Six emission filters and one open place have to turn under a camera lens in a dark chamber. This is the carrier for them, 600 a year.

The datum is the motor shaft's axis, which is vertical; the lens axis is 52 mm from it.

- Hub: a 12 mm spigot from below, with three M3 screws on a 10.5 mm radius.
- Filters: 40 mm diameter, 3 mm thick, each changed from below with the carrier in place. An O-ring 1.5 mm thick and a 1.5 mm ring plate hold each one; the plate's three M3 screws are on a 24 mm radius round the filter.
- Lens opening above: 38 mm, ringed with felt that brushes the carrier's flat top.
- Home sensor: above, 71 mm from the shaft, opposite the lens. It needs a 4 x 5 mm magnet.
- At the carrier's height, the nearest fixed steel is 82 mm from the shaft.

Stray light spoils the picture, so nothing may shine. Loads are only the filters' weight and the felt's drag.

Seven places round a circle are 51.4 degrees apart. On the 52 mm radius their centres are 45.1 mm apart, which leaves 4.7 mm of metal between seats of 40.4 mm. A disc of 152 mm then has 3.8 mm outside the seats and clears the steel by 6 mm.

It is milled from 6 mm 6061 aluminium and anodised black. Milling gives stepped seats and a flat top for the felt in one plate.

Each seat is 4.2 mm deep from below and ends on a shoulder with a 36.5 mm opening. The 3 mm filter leaves 1.2 mm for the 1.5 mm O-ring, so the ring is pressed by a fifth and holds the glass without hard contact below.

The threads for the ring plates go right through the disc. The place under the lens at home has none, since it stays empty.

The magnet's hole is 5 mm deep from below. The last millimetre of disc stays closed, so the top is unbroken there.

The part in build123d (millimetres):

```python
"""Filter wheel. The seats open downward; the place under the lens at home stays empty."""

from build123d import *

DOWN = (0, 0, -1)
UP = (0, 0, 1)
ON_Z = (Align.CENTER, Align.CENTER, Align.MIN)
M3 = 3
T = 1.5
PLACES = 7
WHEEL_PITCH = 52
WHEEL_D = 152
WHEEL_T = 6
FILTER_D = 40
FILTER_CLEAR = 36.5
SEAT = 4.2
HOME_R = 71
MAGNET = (4, 5)


def aim(x, y, z, way):
    """The place of a fastener whose head looks along way."""
    return Location(Plane((x, y, z), z_dir=way))


def ring(radius, count, start, z=0, way=UP):
    """Places evenly round a circle."""
    return [Rot(Z=start + 360 * k / count) * aim(radius, 0, z, way) for k in range(count)]


def within(places, inner):
    """Each of the inner places at each of the places."""
    return [a * b for a in places for b in inner]


SEATS = ring(WHEEL_PITCH, PLACES, -90)
RETAINER_EARS, HUB_SCREWS = ring(24, 3, 60, -T, DOWN), ring(10.5, 3, 30, -4, DOWN)
RETAINER_SCREWS = within(SEATS[1:], RETAINER_EARS)


def bores(places, d, depth, above=0):
    """Holes down the shanks of fasteners."""
    return [p * Pos(Z=-depth) * Solid.make_cylinder(d / 2, depth + above) for p in places]


with BuildPart() as part:
    Cylinder(WHEEL_D / 2, WHEEL_T, align=ON_Z)
    Hole(6)
    add(bores(SEATS, FILTER_CLEAR, 0, WHEEL_T) + bores(SEATS, FILTER_D + 0.4, 0, SEAT), mode=Mode.SUBTRACT)
    add(bores(RETAINER_SCREWS + HUB_SCREWS, M3, 12) + bores([Pos(0, HOME_R)], MAGNET[0] + 0.1, 0, MAGNET[1]), mode=Mode.SUBTRACT)

result = part.part
```
